This is the roll control surface of a 4.8 m cargo drone, two per aircraft and 80 a year. Datum: the middle of the hinge line, y aft, z up.

- The opening in the wing runs from x = -532.5 to 532.5. Its front wall is at y = -2.5.
- The wing's outer surface at the opening is about 9.5 mm below and 10 mm above the hinge line. Beside the opening, the wing's trailing edge lies at y = 50, z = -5.
- Four hinges have 4 mm stems at x = ±160 and ±480, reaching back to y = 20.
- The control horn has an 8 mm stem, entering from below at x = 0, y = 15.

The surface swings ±20° and must not touch the wing. It carries about 27 N of air load at cruise. A stalled servo pushes on the horn with 92 N. It must stay light, because its servo is small, and it lives in salt air and rain.

A long, thin, lightly loaded surface suits solid wood: cedar is light, holds glued stems, and needs no mould. All faces are flat, so a table saw rips the section from a board in a few passes, and paint keeps the water out.

The strip is 1,060 mm long, leaving 2.5 mm at each end. Its front is 17.5 mm deep, to follow the wing, and tapers to a 2 mm trailing edge centred on z = -5, in line with the wing's own. A sharper edge in cedar would chip.

The front face stands at y = 2.5, and its corners are bevelled back to y = 4. At 20° either way the nose still stays about 3 mm off the wing's wall.

Hinge holes are 4.1 mm and 20 mm deep, which leaves glue room and a long bond. The horn's hole is 8.2 mm and goes right through, so the horn's stem is glued over nearly the full depth of the wood.

The part in FreeCAD (millimetres):

```python
"""Aileron."""

import FreeCAD as App
import Part
from FreeCAD import Vector

HINGE_GAP = 2.5
HINGE_D = 4
AILERON_SPAN = 1060
AILERON_HINGES = (-480, -160, 160, 480)
AILERON_SECTION = [(2.5, -4), (4, -9), (50, -6), (50, -4), (4, 8.5), (2.5, 4)]
HORN_Y = 15
HORN_D = 8
HINGE_HOLE, HINGE_DEPTH, HORN_HOLE = HINGE_D + 0.1, 20, HORN_D + 0.2

section = AILERON_SECTION
span = AILERON_SPAN
hinges = AILERON_HINGES

points = [Vector(-span / 2, y, z) for y, z in section]
profile = Part.Face(Part.makePolygon(points + points[:1]))
surface = profile.extrude(Vector(span, 0, 0))

holes = [
    Part.makeCylinder(HINGE_HOLE / 2, HINGE_DEPTH, Vector(x, HINGE_GAP, 0), Vector(0, 1, 0))
    for x in hinges
]
holes.append(Part.makeCylinder(HORN_HOLE / 2, 40, Vector(0, HORN_Y, -20)))

result = surface.cut(holes)
Part.show(result)
```
